A robot's lower compartment door rises 255 mm close inside the shut upper door, where bags of up to 15 kg may lean outward with 26 N; this part sits on the rising door's top and must slip behind them and ease them back. Take as datum the line where the door's outer face and its top would meet: the top reaches 10 mm inward, its outer edge is rounded to 4.5 mm, and it is straight for 173 mm each side of the middle. The upper door's flat lining stands 2 mm outward of the datum, and the upper compartment's sill ends 30 mm above it, with its face 16 mm inward and a mouth 320 mm wide. With the door down, nothing may stand above the sill; 2,000 a year, indoors.

The section is the same along its whole length, so it is an extruded ABS profile, sawn to 346 mm. That uses all of the door's straight top and overlaps the 320 mm mouth.

The tip is 0.8 mm thick and runs 1 mm from the upper lining, too close for a bag to get behind. It ends 30 mm up, level with the sill, so bags start above it. From there the inner face slopes back 10.2 mm to the door's inner edge, about 19 degrees from upright, and pushes goods aside gradually.

A hollow keeps the walls near 2 mm, which lets the profile cool evenly. The foot is bonded to the 5.5 mm of flat top inside the rounded edge. With 26 N at the tip, the bond's edge sees 6 x 780 / (346 x 5.5²) = 0.45 MPa.

The model, in build123d:

```python
"""Door ramp. Top edge of the lower door. Its tip rises 1 from the upper door's lining, slips behind goods that lean there and eases them back into their compartment"""

import math
from build123d import *

UPPER_FLOOR = 602
SILL_H = 10
LOWER_DOOR_X = 181
LOWER_DOOR_TOP = 582
LOWER_DOOR_R = 8
CUT = Mode.SUBTRACT


def YZ(x):
    return Plane.YZ.offset(x)


def sketch(plane, corners):
    """A closed outline on a plane; a corner is (u, v), or (u, v, radius) if it is rounded."""
    points, bends = [Vector(c[0], c[1]) for c in corners], []
    for k, (corner, p) in enumerate(zip(corners, points)):
        if len(corner) < 3 or not corner[2]:
            bends.append([p])
            continue
        a, b = (points[k - 1] - p).normalized(), (points[(k + 1) % len(points)] - p).normalized()
        half, r = math.acos(a.dot(b)) / 2, corner[2]
        bends.append([p + a * (r / math.tan(half)), p + (a + b).normalized() * (r / math.sin(half) - r), p + b * (r / math.tan(half))])
    edges = []
    for bend, following in zip(bends, bends[1:] + bends[:1]):
        if len(bend) == 3:
            edges.append(Edge.make_three_point_arc(*bend))
        if (following[0] - bend[-1]).length > 1e-6:
            edges.append(Edge.make_line(bend[-1], following[0]))
    face = Face(Wire(edges))
    return (face if face.normal_at().Z > 0 else -face).moved(Location(plane))


RAMP_X, RAMP_TIP = LOWER_DOOR_X - LOWER_DOOR_R, UPPER_FLOOR + SILL_H - LOWER_DOOR_TOP
RAMP_SECTION = [(-10, 0), (-2.2, -0.1), (0, -2.3), (1, RAMP_TIP), (0.2, RAMP_TIP)]  # from the corner of the door's face and top
RAMP_HOLLOW = [(-7.2, 2), (-1.8, 2), (-1.3, 19)]

with BuildPart() as ramp:
    extrude(sketch(YZ(0), RAMP_SECTION), RAMP_X, both=True)
    extrude(sketch(YZ(0), RAMP_HOLLOW), RAMP_X, both=True, mode=CUT)

result = ramp.part
```
